We need the folding foot of a router antenna, 400,000 a year. All heights are in mm above the hinge pin's axis.
- Below: a fork 7 wide and 8 high, with a 3.8 radius nose, enters from the router's side. A 3 x 12 coiled spring pin joins the two; the fork's hole is 3.0 +0.07/0. The pin's friction must hold the antenna's 6.6 N·mm at any angle from upright to 90° back, and the foot must stop at both ends.
- Above: a hollow blade, 13.4 across, starts at 11.3. Its bore is 10.26 and narrows 0.55° a side. It has a 3 x 1.8 window on the router's side from 19.45, and inner flats 6.8 apart at 27, closing to 6.6 at 30.
- Inside: a circuit strip, 7.2 x 0.8, stands on the centre line at 11.3. Its 1.13 cable runs down to the fork.

A push at the blade's tip puts 2.1 N·m on the hinge.

The hinge load and a small snap tongue suit glass-filled PA6, injection moulded.

The body is 13.4 mm across, flush with the blade. A 7.3 mm slot, open below and toward the router, takes the fork. Its end lands on the fork's top when upright, and its floor meets the underside when folded. The pin hole is 3.0 mm with the fork's own band, since a coiled pin takes the size of its tightest hole and would hardly press in a larger one.

A 10.2 mm spigot, 10 mm long, fits the blade's bore. One side is a tongue 3 mm wide and 1.1 mm thick, whose 0.45 mm tooth snaps into the window. The tooth's crest lies 5.55 mm from the axis and the narrowing bore 5.05 mm, so the tongue bends 0.5 mm, 8.2 mm above its root: 1.5 x 1.1 x 0.5 / 8.2² = 1.2 % strain. Two prongs run on for 9 mm between the blade's flats and stop it turning.

A 6 mm bore passes the cable. It is narrower than the strip, so the strip's foot rests on its edge, in slots 0.3 mm oversize.

The model, in FreeCAD:

```python
"""Knuckle."""

import math

import FreeCAD as App
import Part
from FreeCAD import Vector

SLACK = 0.3
ANTENNA_D = 13.4
HEEL = -8.7
JOINT = 11.3
SCOOP = [(7, 21), (4.9, 25), (3.8, 54)]  # half thickness and height of the blade's flats
BLADE_WALL, SPIGOT_D, SPIGOT_L, SPIGOT_FIT, KNUCKLE_BORE, CORE_DRAFT = 1.4, 10.2, 10, 0.03, 6, 0.55
PRONG_L, PRONG_W = 9, 7  # the spigot runs on as two prongs between the blade's flats, which key it
TONGUE_W, TONGUE_T, TOOTH, TOOTH_L = 3, 1.1, 0.45, 1.8  # the spigot's snap
FORK_W = 7
FORK_H = 8
FORK_R = 1.4
PIN_D = 3
SLIT = 1
RADIATOR = (7.2, 125, 0.8)


def polygon(points):
    """A closed wire through the points."""
    return Part.makePolygon(points + points[:1])


def rect(width, height, z, y=0):
    """A level rectangle, centred on x = 0 and the given y."""
    w, h = width / 2, height / 2
    return polygon([Vector(-w, y - h, z), Vector(w, y - h, z), Vector(w, y + h, z), Vector(-w, y + h, z)])


def edges_at(shape, z):
    """The edges that lie level at height z."""
    return [e for e in shape.Edges if all(abs(v.Z - z) < 1e-4 for v in e.Vertexes)]


def knuckle_slot():
    # it takes the fork; its end and its floor are the hinge's stops
    depth = FORK_H - HEEL
    grow = depth * math.tan(math.radians(CORE_DRAFT))
    sections = []
    for z, radius in [(FORK_H / 2 - depth, FORK_R + grow), (FORK_H / 2, FORK_R)]:
        core = rect(FORK_W + SLACK - 2 * FORK_R, ANTENNA_D - 2 * FORK_R, z, (ANTENNA_D - FORK_H) / 2)
        sections.append(Part.Face(core).makeOffset2D(radius).OuterWire)
    return Part.makeLoft(sections, True, True)


def drafted_rect(z, width, height, length, grow):
    """A rectangular core that widens upwards."""
    return Part.makeLoft(
        [rect(width, height, z), rect(width + 2 * grow, height + 2 * grow, z + length)], True, True
    )


def tongue_gap(z, grow):
    """The outline of the gap around the tongue, widened by grow."""
    outer, inner = TONGUE_W / 2 + SLIT + grow, TONGUE_W / 2 - grow
    back, floor, front = -grow, SPIGOT_D / 2 - TONGUE_T + grow, SPIGOT_D / 2 + 1 + grow
    return polygon([
        Vector(-outer, back, z),
        Vector(outer, back, z),
        Vector(outer, front, z),
        Vector(inner, front, z),
        Vector(inner, floor, z),
        Vector(-inner, floor, z),
        Vector(-inner, front, z),
        Vector(-outer, front, z),
    ])


def knuckle_hollow():
    # the bore, a slot for the radiator's foot, and the gaps that free tongue and prongs
    length = 50
    grow = length * math.tan(math.radians(CORE_DRAFT))
    bore = Part.makeCone(KNUCKLE_BORE / 2, KNUCKLE_BORE / 2 + grow, length, Vector(0, 0, FORK_H / 2))
    foot = drafted_rect(JOINT, RADIATOR[0] + SLACK, RADIATOR[2] + SLACK, length, grow)
    tongue = Part.makeLoft([tongue_gap(JOINT, 0), tongue_gap(JOINT + length, grow)], True, True)
    prongs = drafted_rect(
        JOINT + SPIGOT_L, TONGUE_W + 2 * SLIT + 0.4, PRONG_W + 0.4, length, grow
    )
    return bore.fuse(foot).fuse(tongue).fuse(prongs)


def flats(inset):
    """The blade's side view, drawn across its width."""
    side = [(half - inset, z) for half, z in SCOOP]
    side = [(side[0][0], 0)] + side
    bend = SCOOP[1][1]
    outline = side + [(-y, z) for y, z in side[::-1]]
    face = Part.Face(polygon([Vector(-ANTENNA_D, y, z) for y, z in outline]))
    blade = face.extrude(Vector(2 * ANTENNA_D, 0, 0))
    return blade.makeFillet(8 + inset, edges_at(blade, bend))


top, r = JOINT + SPIGOT_L, SPIGOT_D / 2
spigot_h = SPIGOT_L + PRONG_L
spigot = Part.makeCone(
    r, r - spigot_h * math.tan(math.radians(CORE_DRAFT)), spigot_h, Vector(0, 0, JOINT)
)
for y in (-PRONG_W / 2 - r, PRONG_W / 2):
    spigot = spigot.cut(Part.makeBox(SPIGOT_D, r, PRONG_L, Vector(-r, y, top)))
spigot = spigot.common(flats(BLADE_WALL + SPIGOT_FIT)).removeSplitter()
spigot = spigot.makeChamfer(0.3, edges_at(spigot, JOINT + spigot_h))

# the tongue's tooth
tooth_side = [(-0.5, 0), (-0.5, -TOOTH_L), (TOOTH, -TOOTH_L), (TOOTH, 0.5 - TOOTH_L), (-0.3, 0)]
tooth_w = TONGUE_W / 2 - 0.3
tooth = Part.Face(polygon([Vector(-tooth_w, r + y, top + z) for y, z in tooth_side]))
tooth = tooth.extrude(Vector(2 * tooth_w, 0, 0))
spigot = spigot.fuse(tooth).removeSplitter()

pin = Part.makeCylinder(
    PIN_D / 2, ANTENNA_D + 1, Vector(-(ANTENNA_D + 1) / 2, 0, 0), Vector(1, 0, 0)
)
knuckle = Part.makeCylinder(ANTENNA_D / 2, JOINT - HEEL, Vector(0, 0, HEEL))
knuckle = knuckle.makeFillet(0.6, edges_at(knuckle, HEEL))
knuckle = knuckle.makeChamfer(0.2, edges_at(knuckle, JOINT))
knuckle = knuckle.fuse(spigot).removeSplitter()
knuckle = knuckle.cut(knuckle_hollow()).cut(knuckle_slot()).cut(pin)

result = knuckle.removeSplitter()
Part.show(result)
```
